- Body-side half of a toy robot's left arm, which swings 13° each way. Datum: the shoulder axis and the upright plane where the arm's halves meet; depths run from it toward the body.
- Torso: a round pocket of 25 mm with its floor at 7.5, then a bearing hole of 8.25 to 8.4 mm up to depth 13.2.
- Lever: 3 mm thick, from 13.3 to 16.3. Two sprung noses, 0.4 mm in radius, press toward the axis from front and back. They must drive the arm, bring it back from 20°, and give way near 200 N mm.
- Outer half: a 4.7 mm boss on the axis reaches depth 5.8 and takes a 2.2 mm screw from the lever's side. It also has a 2.7 mm socket, 18 mm along the forearm.
- The forearm starts 8 mm ahead of the axis and 14 mm below it, and rises 5° forward.
- Muzzle: 20.8 mm across, with a 22.3 x 1.2 mm rim 28 mm along, flattened to 20.9. It may not turn.
- 100,000 a year.

The arm is a hollow ABS moulding, 1.4 mm thick, split on the plane where the halves meet. This half combines half the shoulder drum, half the forearm and the hub that turns in the torso.

The drum is 24 mm across and 7.2 mm deep, so it clears the pocket's floor by 0.3 mm. The hub starts at 8 mm and tapers slightly for the mould. Past the bearing it steps down to 7.4 mm for the lever, and a clearance hole for the screw runs through it.

Two V notches, 1 mm deep, face the lever's noses. Their flanks rise at only 27°, so the notches are wide: a bent arm slides back from 20°, and a harder push rides out before anything breaks.

In the forearm, a groove holds the muzzle's rim, and a flat in it meets the rim's flat and stops it turning. A 2.6 mm peg, 3 mm long, enters the outer half's socket and lines up the forearm.

The model, in build123d:

```python
"""Left arm inner."""

import math
from build123d import *

THIN = 1.4  # wall of the small mouldings
DRAFT = 1
LEAST_DRAFT = 0.6  # ribs, bores and long bosses
PLAY = 0.15  # a side, in running fits
GAP = 0.1  # a side, between pieces that stand still
LEAD = 0.3  # lead-in chamfers
PILOT_D = 1.8
PILOT_LEAD = 0.05
CLEAR_D = 2.4
BOSS_D = 5
SHOULDER_X = 43
DRUM_R = 12
DRUM_IN = 7.2
DRUM_OUT = 11.5
DRUM_FACE_R = 7.6
ELBOW_Y, ELBOW_Z, FOREARM_RISE, ELBOW_R = -8, -14, 5, 7
FOREARM = [(7, 9), (15, 11), (24, 12.6), (31, 12.3)]  # along the forearm, radius
CUFF_AT, CUFF_GROOVE, NECK_W, NECK_T = (25, 27.2), 0.35, 11, 4.5
DRUM_RECESS_D, DRUM_RECESS = 12.6, 0.4
MUZZLE_R = 10.4
MUZZLE_SEAT = 28
MUZZLE_RIM = 1.2
MUZZLE_LAP = 0.75
HUB_D = 8
BEARING_X = 29.8
ARM_PEG_AT = 18
ARM_PEG_D = 2.6
HUB_END_D, VEE_DEPTH, VEE_SLOPE = 7.4, 1, 27  # one wide notch for each jaw: the arm springs back from 20 degrees, and gives way at about 200 N mm
LEVER_T = 3
X = Vector(1, 0, 0)
FOOT = (Align.CENTER, Align.CENTER, Align.MIN)
CUT = Mode.SUBTRACT


def sin(degrees):
    return math.sin(math.radians(degrees))


def cos(degrees):
    return math.cos(math.radians(degrees))


def tan(degrees):
    return math.tan(math.radians(degrees))


FOREARM_PLANE = Plane(origin=(0, ELBOW_Y, ELBOW_Z), x_dir=X, z_dir=(0, -cos(FOREARM_RISE), sin(FOREARM_RISE)))


def boss(at, way, d, length, mode=Mode.ADD, draft=0):
    """A round boss, peg or hole, d across at its start, that narrows along its way by draft (or widens, if that is negative)."""
    with Locations(Plane(origin=at, z_dir=way)):
        if draft:
            Cone(d / 2, d / 2 - length * tan(draft), length, align=FOOT, mode=mode)
        else:
            Cylinder(d / 2, length, align=FOOT, mode=mode)


def pilot(at, way, depth, d=PILOT_D, mode=CUT):
    """The hole for a thread-forming screw, with a little draft."""
    boss(at, way, d + PILOT_LEAD, depth, mode, LEAST_DRAFT)


def lead_in(at, way, d, mode=CUT):
    """The chamfer at the mouth of a bore."""
    boss(at, way, d + 2 * LEAD, LEAD + GAP, mode, 45)


def pad(plane, sketch, length, mode=Mode.ADD, draft=0):
    """A sketch on a plane, extruded along the plane's normal (against it, if length is negative)."""
    for face in (plane * sketch).faces():
        way = plane.z_dir * math.copysign(1, length)
        extrude(face if face.normal_at().dot(way) > 0 else -face, abs(length), taper=draft, mode=mode)


def turned(plane, sketch, mode=Mode.ADD, arc=360):
    """A profile (radius, height), revolved about the plane's normal from its x axis on."""
    section = Plane(origin=plane.origin, x_dir=plane.x_dir, z_dir=-plane.y_dir)
    revolve(section * sketch, Axis(plane.origin, plane.z_dir), arc, mode=mode)


def outline(points, grow=0, corner=0):
    with BuildSketch() as sketch:
        Polygon(*(points if sum(a[0] * b[1] - a[1] * b[0] for a, b in zip(points, [*points[1:], points[0]])) > 0 else points[::-1]), align=None)
        if grow:
            offset(amount=grow, kind=Kind.INTERSECTION)
        if corner:
            fillet(sketch.vertices(), corner)
    return sketch.sketch


def oblong(x0, x1, y0, y1, corner=0):
    return outline([(x0, y0), (x1, y0), (x1, y1), (x0, y1)], corner=corner)


def slot(a, b, width):
    with BuildSketch() as sketch:
        SlotCenterPoint(((a[0] + b[0]) / 2, (a[1] + b[1]) / 2), b, width)
    return sketch.sketch


def across(x, frame=Plane.XY):
    return Plane(frame.location * Plane.YZ.offset(x).location)


def forearm_profile(wall):
    """Half a section of the forearm; with a wall, of its hollow, which ends in a groove for the muzzle's rim."""
    end, mouth = FOREARM[-1]
    with BuildSketch() as profile:
        with BuildLine():
            elbow = CenterArc((0, 0), ELBOW_R - wall, -90, 74)
            if wall:
                front, back, groove = MUZZLE_SEAT + MUZZLE_RIM + GAP, MUZZLE_SEAT - GAP, MUZZLE_R + MUZZLE_LAP + GAP
                side = Spline(elbow @ 1, *[(r - wall, t) for t, r in FOREARM[:-1]], tangents=(elbow % 1, (0.08, 1)))
                Polyline(side @ 1, (groove - 0.1, back - 1.5), (MUZZLE_R - 0.8, back - 1.3), (MUZZLE_R - 0.8, back - 0.2), (groove, back), (groove, front), (MUZZLE_R + GAP, front + 0.1), (MUZZLE_R + GAP, end + 1), (0, end + 2), elbow @ 0)
            else:
                side = Spline(elbow @ 1, *[(r, t) for t, r in FOREARM[:-1]], tangents=(elbow % 1, (0.08, 1)))
                r = FOREARM[-2][1]
                cuff = [point for t in CUFF_AT for point in ((r, t - CUFF_GROOVE), (r - CUFF_GROOVE, t), (r, t + CUFF_GROOVE))]
                Polyline(side @ 1, *cuff, (r, MUZZLE_SEAT + 1), (mouth - 0.3, end - 0.3), (MUZZLE_R, end), (0, end), elbow @ 0)
        make_face()
    return profile.sketch


def arm_body(outer, wall=0):
    """The skin of the arm's outer or inner half: shoulder drum, neck and forearm. With a wall, its hollow."""
    r = DRUM_R - wall
    with BuildPart() as half:
        with BuildSketch(Plane.XY):
            with BuildLine():
                if outer:
                    Polyline((DRUM_OUT - wall, DRUM_FACE_R - wall / 2), (DRUM_OUT - wall, 0), (0, 0), (0, r), (3, r - GAP))
                    TangentArc((3, r - GAP), (DRUM_OUT - wall, DRUM_FACE_R - wall / 2), tangent=(3, -GAP))
                else:
                    Polyline((0, 0), (0, r), (DRUM_IN - wall - 1.5, r - 2 * GAP), (DRUM_IN - wall, r - 1.2), (DRUM_IN - wall, 0), close=True)
            make_face()
        revolve(axis=Axis.X)
        turned(Plane(FOREARM_PLANE.location * Rot(0, 0, -90)), forearm_profile(wall), arc=180)
        pad(Plane.YZ, slot((ELBOW_Y / 3, ELBOW_Z / 3), (ELBOW_Y - 2, ELBOW_Z), NECK_W - 2 * wall), NECK_T - wall, draft=3 * DRAFT)
    return half.part


def vees(radius, slope, tip=0):
    """Two wedges that point at the shoulder's axis from the front and the back. Their points lie at a radius, and their flanks rise by slope."""
    reach = VEE_DEPTH + LEAD + tip
    with BuildSketch() as wedges:
        for s in (-1, 1):
            add(outline([(s * radius, 0), *[(s * (radius + reach), side * reach / tan(slope)) for side in (-1, 1)]]))
        if tip:
            fillet(wedges.vertices().sort_by_distance((0, 0, 0))[:2], tip)
    return wedges.sketch


ARM_PEG = FOREARM_PLANE.from_local_coords((0, 0, ARM_PEG_AT))


def arm_half(outer):
    with BuildPart() as half:
        add(arm_body(outer))
        add(arm_body(outer, THIN), mode=CUT)
        # A flat in the groove keeps the muzzle from turning
        pad(FOREARM_PLANE.offset(MUZZLE_SEAT - 0.5), oblong(MUZZLE_R + GAP + 0.05, MUZZLE_R + 1, -4.5, 4.5), MUZZLE_RIM + 1)
        reach = FOREARM[1][1] - 0.2
        if outer:
            boss((DRUM_OUT, 0, 0), -X, DRUM_RECESS_D, DRUM_RECESS, CUT, 30)
            # The shoulder screw's boss and the forearm's socket
            boss((THIN - DRUM_IN, 0, 0), X, BOSS_D - 0.3, DRUM_IN + DRUM_OUT - 1.5 * THIN, draft=-LEAST_DRAFT)
            pilot((THIN - DRUM_IN, 0, 0), X, DRUM_IN + DRUM_OUT - 2 * THIN - DRUM_RECESS)
            boss(ARM_PEG, X, BOSS_D, reach, draft=-LEAST_DRAFT)
            boss(ARM_PEG, X, ARM_PEG_D + GAP, reach - 1, CUT)
            lead_in(ARM_PEG, X, ARM_PEG_D + GAP)
        else:  # the hub with notches for the lever, and the forearm's peg
            shoulder = SHOULDER_X - BEARING_X + GAP
            boss((DRUM_IN, 0, 0), X, HUB_D, shoulder - DRUM_IN, draft=LEAST_DRAFT)
            boss((shoulder, 0, 0), X, HUB_END_D, LEVER_T + PLAY, draft=LEAST_DRAFT)
            pad(across(shoulder), vees(HUB_END_D / 2 - VEE_DEPTH, VEE_SLOPE), LEVER_T + PLAY, CUT)
            boss((shoulder + LEVER_T + PLAY, 0, 0), -X, CLEAR_D, shoulder, CUT, -LEAST_DRAFT)
            boss(ARM_PEG, X, ARM_PEG_D + 0.8, reach, draft=-LEAST_DRAFT)
            boss(ARM_PEG, -X, ARM_PEG_D, 3)
            chamfer(half.edges().group_by(Axis.X)[0], LEAD)
    return half.part


part = arm_half(False)

with BuildPart() as other:
    add(part)
    mirror(about=Plane.YZ, mode=Mode.REPLACE)

result = other.part
```
